This sheet closes the top of a cart's removable cover, 100 a year, and carries the cover's 19 kg on two rails of the frame with M5 threads at X 0, ±180 and ±360, Y ±407 from the cart's centre. Its rim meets a welded edge strip on a ring 1,045 × 845 mm, and it lies 8 mm under a lifting deck, whose 80 mm screw heads at (±355, ±300) and 25 mm guide posts at (±320, ±165) pass through it. Service work and a switch flag that reaches to Y −268 need the middle open beyond the deck's own 422 × 472 mm hatchway, and a junction box hangs below on M4 screws at (±282, ±53) at each end.

Everything on this sheet is an outline or a hole, so it is laser-cut from 1.5 mm DC01, left flat and welded into the cover.

- The middle opening is 524 × 550 mm with 24 mm corners. It is 51 mm wider than the hatchway at each end and 39 mm at each side, so hands reach the plugs of the junction boxes, and the flag clears its edge by 7 mm.
- The screw heads get 90 mm holes, 5 mm clear all round. The cover can then be lowered over them although the frame is welded.
- The posts get 34 mm holes, at least 4.5 mm clear.
- Ten 5.5 mm holes lie over the rails, 15 mm from the rim, and four 4.5 mm holes hold the boxes, 20 mm from the opening.

The model, in CadQuery:

```python
"""Shell top."""

import math
import cadquery as cq

LENGTH = 1100
WIDTH = 900
CLEAR = {3: 3.4, 4: 4.5, 5: 5.5, 6: 6.6, 8: 9, 10: 11}  # ISO 273 medium


def sin(degrees):
    return math.sin(math.radians(degrees))


def cos(degrees):
    return math.cos(math.radians(degrees))


def pair(x, y):
    return [(-x, y), (x, y)]


def four(x, y):
    return pair(x, -y) + pair(x, y)


BUMPER_OUT = 12
HALF_L, HALF_W = LENGTH / 2 - BUMPER_OUT, WIDTH / 2 - BUMPER_OUT
SHELL_T = 1.5
CORNER_R = 130
END_ANGLE = 9
END_FLAT = 60
BOW_R = (HALF_W - CORNER_R * (1 - sin(END_ANGLE)) - END_FLAT * cos(END_ANGLE)) / sin(END_ANGLE)
SIDE_X = HALF_L - CORNER_R * cos(END_ANGLE) - END_FLAT * sin(END_ANGLE) - BOW_R * (1 - cos(END_ANGLE))
BEVEL_W = 20
BEVEL_RUN = BEVEL_W * cos(45)
SHELL_SCREW_PITCH, SHELL_SCREW_Y = 180, 407
SHELL_SCREW_XS = [k * SHELL_SCREW_PITCH for k in range(-2, 3)]
TOP_OPENING, TOP_OPENING_R = (524, 550), 24
CORNER, BOW = (CORNER_R, 90 - END_ANGLE), (BOW_R, 2 * END_ANGLE)
ROUND_END = [CORNER, END_FLAT, BOW, END_FLAT, CORNER]
SCREW_X = 355
SCREW_Y = 300
HEAD_D = 80
GUIDE_X = 320
GUIDE_Y = 165
POST_D = 25
SHELL_BOX = (94, 30, 18, {"left lamp": (-36, 0), "stop": (-18, 0), "trunk": (0, 0), "bumper": (18, 0), "right lamp": (36, 0)})
EAR_OUT = 6
SHELL_BOX_X = 282


def after(spot, run):
    """The x, y and heading that a straight or a turn leads to."""
    x, y, way = spot
    radius, turn = run if isinstance(run, tuple) else (0, 0)
    chord = 2 * radius * sin(abs(turn) / 2) if turn else run
    return x + chord * cos(way + turn / 2), y + chord * sin(way + turn / 2), way + turn


def beside(spot, off):
    x, y, way = spot
    return x + off * sin(way), y - off * cos(way)


def plan(off):
    spot = (-SIDE_X, -HALF_W, 0)
    outline = cq.Workplane("XY").moveTo(*beside(spot, off))
    for run in 2 * [2 * SIDE_X, *ROUND_END]:
        end = after(spot, run)
        if isinstance(run, tuple):
            middle = after(spot, (run[0], run[1] / 2))
            outline = outline.threePointArc(beside(middle, off), beside(end, off))
        else:
            outline = outline.lineTo(*beside(end, off))
        spot = end
    return outline.close()


def both_sides(spots):
    return [(x, side * y) for side in (-1, 1) for x, y in spots]


opening = cq.Workplane("XY").rect(*TOP_OPENING).extrude(SHELL_T).edges("|Z").fillet(TOP_OPENING_R)

top = plan(-SHELL_T - BEVEL_RUN).extrude(SHELL_T).cut(opening)

# Circles from {diameter: spots}.
holes = {
    HEAD_D + 10: four(SCREW_X, SCREW_Y),
    POST_D + 9: four(GUIDE_X, GUIDE_Y),
    CLEAR[4]: four(SHELL_BOX_X, SHELL_BOX[0] / 2 + EAR_OUT),
    CLEAR[5]: both_sides([(x, SHELL_SCREW_Y) for x in SHELL_SCREW_XS]),
}
for d, spots in holes.items():
    top = top.cut(cq.Workplane("XY").pushPoints(spots).circle(d / 2).extrude(SHELL_T))

result = top
```
